This rear-hinged lid for a tube heater (4,000 a year) opens to 97° in gloved hands, must stay open, and covers an electric plate at 105 °C yet stays below 70 °C outside. In mm from the hinge axis (x across, y forward, z up), it rests at z 0 in a gutter 106.6 wide from y 2.4 to 90.4, round ribs 100 across, and clicks over 0.2 beads on 2.4 wide ribs at (±35, 83, 2); the plate's top is at z 30, its springs lift with 3.4 N at y 38, and its carriers slide from z 31.8 to 35.2 on 2.9 holes at x ±33.5, y 30.2 and 46.2. A bright foil, 74 × 48 × 0.1, is glued under the roof; it throws the plate's heat back and stops the carriers' rise. Two 2.5 × 18 pins, each kept in place by a 0.5 thick clip at x ±25.1, turn in cheeks 56.8 apart with four 1.5 leads between, and a hood at y -9.3, z -4.8 stops the open lid against 20 N at its far edge, 88 out.

One moulding can hold the catch, hinge ears and guide studs. The lid encloses an electric heater, so it is flame-retardant polycarbonate. Its 1.7 mm roof leaves 5.3 mm of air over the plate.

Four 2.5 mm studs guide the carriers. Their ends are heat-staked to 4.8 mm heads, which stop the plate's drop.

The springs lift the front with 3.4 N × 38 / 83 = 1.6 N. Two pairs of 1.1 mm jaws click over the beads and should hold 2.6 N, still to be tested.

A 20 mm wide spine on the back takes the leads in a channel 1.7 mm deep, and meets the hood. The lid is then past upright, so its weight keeps it open. A 20 N push gives 20 × 88 / 9.3 = 190 N on the hood and 95 N a pin, so each pin runs through two ears, the outer one 2.4 mm thick. Three 1 mm ribs a side give gloves a grip.

CAD program (CadQuery, mm):

```python
"""Lid, shut. The hinge's axis is at y 71.7, z 61, and y runs to the rear. The studs' ends are drawn heat-staked."""

import math
import cadquery as cq

LID_SKIRT = (52, -17.2, 67.2, 240, 4, 8)
LID_TOP = (39.4, 5.8, 60.2, 220, 4, 6)
LID_WALL = 1.7
SEAM_Z = 5
GUTTER_Z = 61
EDGE_R = 1.5
RIB_W = 2.4
FRONT_RIBS = (-35, 0, 35)
HOOD = ((45.4, SEAM_Z), (43.5, 45.3), (32.4, 56.2))  # foot, knee, shoulder
SILL_Z = HOOD[2][1]
NOTCH_HALF = 28.4
BLOCK = (72, 48, 36)
BLOCK_Y = 31.5
BLOCK_Z = 44.5
WELL_DEPTH = 32
TUBE_L = 41
KNEE_Z, LID_Z = 64.5, 98
REBATE_Z, REBATE = 68.5, 0.7
GRIP_Z, GRIP_Y, GRIP_W, GRIP_H = (77, 83, 89), (12, 53.5), 5, 1
HINGE_Y = 71.7
HINGE_Z = GUTTER_Z
PIN_L = 18
PIN_PLAY = 0.2
PIN_HOLE = 2.6
LEDGE, BEARING_L, INNER_EAR_X, INNER_EAR_T = 1.2, 3, 16, 1.4
PIN_X = NOTCH_HALF + LEDGE + BEARING_L - PIN_L
BULGE_HALF, BULGE_Y, BULGE_Z, BULGE_R, BULGE_LEAN = 28, 74.5, (59.2, 74, 84), 10, 5
SPINE_HALF, SPINE_Z = 10, 59.9
EAR_T, EAR_R, SLIT_W, SLIT_Z = 2.4, 4.6, 1, 63.7  # ears thick enough to carry the pins
CLIP_X = BULGE_HALF - EAR_T - SLIT_W / 2
CATCHES, JAW, JAW_Z, JAW_SLIT = FRONT_RIBS[::2], (1.1, 1.4), 62, 1.3  # a pair of jaws clicks over each outer front rib, with 2.6 N in all
BEAD = 0.2
JAW_PLAY = 0.02
CAP_Z = BLOCK_Z + BLOCK[2] - WELL_DEPTH + TUBE_L
LID_PLATE_AT = (0, 33.5, CAP_Z)
CARRIER_X = 33.5
DROP, RISE = 1.5, 0.9  # the hot plate's travel, down and up from the caps of 41 mm tubes
SHIELD = (74, 48, 0.1)
SHIELD_Z = LID_Z - LID_WALL - SHIELD[2]
CARRIER_T = 1
STUD_Y = 8
STUD_D = 2.5
STAKE_D = 4.8
STAKE_H = 0.7
STUDS = [(x, y) for x in (-CARRIER_X, CARRIER_X) for y in (-STUD_Y, STUD_Y)]
STAKE_Z = SHIELD_Z - RISE - CARRIER_T - DROP
tan = lambda degrees: math.tan(math.radians(degrees))
lid_at = lambda k, z: LID_SKIRT[k] + (LID_TOP[k] - LID_SKIRT[k]) * (z - KNEE_Z) / (LID_Z - KNEE_Z)
front_y = lambda sizes, x: sizes[1] + sizes[3] - math.sqrt(sizes[3]**2 - x**2)


def outline(sizes, z, inset=0):
    """A rounded oblong with a bowed front, at height z."""
    half, front, rear, bow, r_front, r_rear = sizes
    half, front, rear, bow = half - inset, front + inset, rear - inset, bow - inset
    r_front, r_rear = max(r_front - inset, 1), max(r_rear - inset, 1)
    # the front corners' arcs touch the bow from inside
    middle = front + bow
    drop = math.sqrt((bow - r_front)**2 - (half - r_front)**2)
    reach = bow / (bow - r_front)
    x, y = (half - r_front) * reach, middle - drop * reach
    return (
        cq.Workplane(origin=(0, 0, z))
        .moveTo(-x, y)
        .threePointArc((0, front), (x, y))
        .tangentArcPoint((half, middle - drop), relative=False)
        .lineTo(half, rear - r_rear)
        .tangentArcPoint((half - r_rear, rear), relative=False)
        .lineTo(r_rear - half, rear)
        .tangentArcPoint((-half, rear - r_rear), relative=False)
        .lineTo(-half, middle - drop)
        .tangentArcPoint((-x, y), relative=False)
        .close()
        .val()
    )


def flared(width, depth, height, at):
    """An upright bar on a rectangle, drafted to widen upwards."""
    growth = 2 * height * tan(0.6)
    return (
        cq.Workplane(origin=at)
        .rect(width, depth)
        .workplane(offset=height)
        .rect(width + growth, depth + growth)
        .loft(ruled=True)
    )


def lid_back(out, half, low, high, taper=1):
    """The S-curve of the lid's back, moved out by so much, as a drafted slab."""
    foot, knee, top = BULGE_Z
    curve = (
        cq.Workplane("YZ", origin=(-2 * BULGE_HALF, 0, 0))
        .polyline([
            (BLOCK_Y, SILL_Z - 5), (BULGE_Y, SILL_Z - 5), (BULGE_Y, HINGE_Z),
            (BULGE_Y - (knee - HINGE_Z) * tan(BULGE_LEAN), knee), (lid_at(2, top), top),
            (lid_at(2, LID_Z + 5), LID_Z + 5), (BLOCK_Y, LID_Z + 5),
        ])
        .close()
        .val()
    )
    curve = curve.fillet2D(BULGE_R, [v for v in curve.Vertices() if knee - 1 < v.Z < top + 1])
    if out:
        curve = curve.offset2D(out, "intersection")[0]
    slab = cq.Workplane("YZ").add(curve).toPending().extrude(4 * BULGE_HALF)
    return slab.intersect(
        cq.Workplane(origin=(0, BULGE_Y, low)).rect(2 * half, 40).extrude(high - low, taper=taper)
    )


def lid_body(wall, step=0):
    """Skirt and tapered cap of the lid, that far inside its skin, and by a step further above the rebate."""
    section = lambda z, inset: outline([lid_at(k, z) for k in range(6)], z, inset)
    skirt, top = [outline(LID_SKIRT, GUTTER_Z, wall - 0.1), section(KNEE_Z, wall)], section(LID_Z - wall, wall)
    cap = cq.Workplane(obj=cq.Solid.makeLoft([*skirt, section(REBATE_Z, wall) if step else top], True))
    if step:
        cap = cap.union(cq.Workplane(obj=cq.Solid.makeLoft([section(REBATE_Z, wall + step), top], True)))
    return cap


def lid_skin():
    """The lid's outside, as a solid."""
    skin = lid_body(0).faces(">Z").edges().fillet(EDGE_R)
    # hinge bulge, and the spine that holds the leads and stops the open lid
    skin = skin.union(lid_back(0, BULGE_HALF, BULGE_Z[0], LID_Z - 2 * LID_WALL))
    skin = skin.union(lid_back(LID_WALL, SPINE_HALF, SPINE_Z, LID_Z, 0.6))
    skin = skin.cut(cq.Workplane(origin=(0, HINGE_Y - 15, GUTTER_Z - 2.5)).box(3 * BULGE_HALF, 30, 5))
    # grip ribs
    lean = math.atan2(LID_SKIRT[0] - LID_TOP[0], LID_Z - KNEE_Z)
    radius = (GRIP_W**2 / 4 + GRIP_H**2) / (2 * GRIP_H)
    sunk = radius - GRIP_H
    for z in GRIP_Z:
        for s in (-1, 1):
            skin = skin.union(
                cq.Workplane("XZ", origin=(0, GRIP_Y[1], 0))
                .moveTo(s * (lid_at(0, z) - sunk * math.cos(lean)), z - sunk * math.sin(lean))
                .circle(radius)
                .extrude(GRIP_Y[1] - GRIP_Y[0])
            )
    return skin


def lid_room():
    """The lid's inside, as a solid."""
    room = (
        lid_body(LID_WALL, REBATE)
        .union(lid_back(-LID_WALL, BULGE_HALF - EAR_T, SILL_Z, LID_Z - 3 * LID_WALL))
        .union(lid_back(0, SPINE_HALF - LID_WALL, SILL_Z, LID_Z - LID_WALL, 0.6))
    )
    for side in (-1, 1):
        room = room.union(
            cq.Workplane(origin=(side * CLIP_X, BULGE_Y, SILL_Z))
            .box(SLIT_W, 6, SLIT_Z - SILL_Z, centered=(True, True, False))
        )
    room = room.union(
        cq.Workplane(origin=(0, HINGE_Y, HINGE_Z))
        .box(2 * CLIP_X, PIN_HOLE + PIN_PLAY, PIN_HOLE + PIN_PLAY + 1)  # lets the pins slide past the back wall
    )
    # springy jaws of the catch, hanging from the front wall
    tip = JAW[0] / 2 + BEAD + JAW_PLAY
    for x in [rib + side * (RIB_W / 2 + tip) for rib in CATCHES for side in (-1, 1)]:
        y = front_y(LID_SKIRT, x) + LID_WALL + JAW_SLIT + JAW[1] / 2
        room = room.cut(flared(*JAW, 10, (x, y, JAW_Z)))
        room = room.cut(cq.Workplane("XZ", origin=(x, y + JAW[1] / 2, JAW_Z)).circle(tip).extrude(JAW[1]))
    # studs that guide the hot plate's carriers
    for x, y in STUDS:
        at = cq.Vector(LID_PLATE_AT[0] + x, LID_PLATE_AT[1] + y, STAKE_Z)
        stud = cq.Solid.makeCone(STUD_D / 2, STUD_D / 2 + 0.06, LID_Z - STAKE_Z, at)
        room = room.cut(cq.Workplane(obj=stud))
    return room


def lid_shell():
    """The lid without the ends of its studs."""
    lid = lid_skin().cut(lid_room())
    # round ears that carry the hinge pins
    between = lambda half, low: (
        cq.Workplane(origin=(0, HINGE_Y, SILL_Z))
        .rect(2 * (half + (low - SILL_Z) * tan(1)), 20)
        .extrude(3 * EAR_R, taper=1)
    )
    ears = (
        cq.Workplane("YZ", origin=(-2 * BULGE_HALF, HINGE_Y, HINGE_Z))
        .circle(EAR_R)
        .extrude(4 * BULGE_HALF)
        .intersect(between(BULGE_HALF, BULGE_Z[0]))
        .cut(between(BULGE_HALF - EAR_T, SILL_Z))
    )
    lid = lid.union(ears)
    # inner ears that keep the pins in line
    r, run = BULGE_Y - HINGE_Y, BULGE_Z[2] - HINGE_Z
    inner_ear = (
        cq.Workplane("YZ", origin=(0, HINGE_Y, HINGE_Z))
        .circle(r)
        .extrude(BULGE_HALF)
        .polyline([(-r, 0), (r, 0), (r, run), (-r - run * tan(1), run)])
        .close()
        .extrude(BULGE_HALF)
        .intersect(lid_back(-0.5, BULGE_HALF, SILL_Z, LID_Z))
        .intersect(flared(INNER_EAR_T, 20, run + r, (INNER_EAR_X + INNER_EAR_T / 2, HINGE_Y, HINGE_Z - r - 1)))
    )
    lid = lid.union(inner_ear).union(inner_ear.mirror("YZ"))
    for side in (-1, 1):
        lid = lid.cut(
            cq.Workplane("YZ", origin=(side * PIN_X, HINGE_Y, HINGE_Z))
            .circle(PIN_HOLE / 2)
            .extrude(side * PIN_L)
        )
    return lid


heads = (
    cq.Workplane(origin=(*LID_PLATE_AT[:2], STAKE_Z - STAKE_H))
    .pushPoints(STUDS)
    .circle(STAKE_D / 2)
    .extrude(STAKE_H)
)

result = lid_shell().union(heads)
```
